- Fixed pin on a robot's link arm that meets a crushable stop when the elbow overruns.
- It stands in an iron post 45 mm thick, with 25 mm of iron round its axis. Datum: the post's machined face.
- It strikes a flat steel cap, 24 mm across, centred 19 mm above the datum. The cap should be met over its full height.
- The opposite housing passes 37 mm above the datum.
- Load: 24 kN sideways, from either direction, without lasting bend. The pin stays in service after a crash.
- It must not work loose or sink under years of vibration.
- Indoors, 1,500 a year.

Bending at the post's face decides the diameter. The moment is 24 kN × 19 mm = 456 N m. On a 25 mm pin with a section modulus of 1,534 mm³ that is about 300 MPa, well within quenched and tempered 42CrMo4.

The pin stands 34 mm proud. The cap reaches up to 31 mm, so it meets the full diameter below the end chamfer, and 3 mm remain to the housing.

It has no head or step. Plain bar is turned to length and ground centreless to 25.03 mm, for a press fit in a 25 mm bore. It goes 39 mm deep, which leaves 6 mm of the post for a ledge that stops it from sinking. A slim 1 × 3 mm taper starts it straight in the bore.

The part in CadQuery (millimetres):

```python
"""Elbow stop pin."""

import cadquery as cq

d = 25
length = 34
depth = 39
PIN_PRESS = 0.03

r = (d + PIN_PRESS) / 2
stop = (
    cq.Workplane("XZ")
    .polyline([(0, -depth), (r - 1, -depth), (r, 3 - depth), (r, length - 1), (r - 1, length), (0, length)])
    .close()
    .revolve(360, (0, 0), (0, 1))
)

result = stop
```
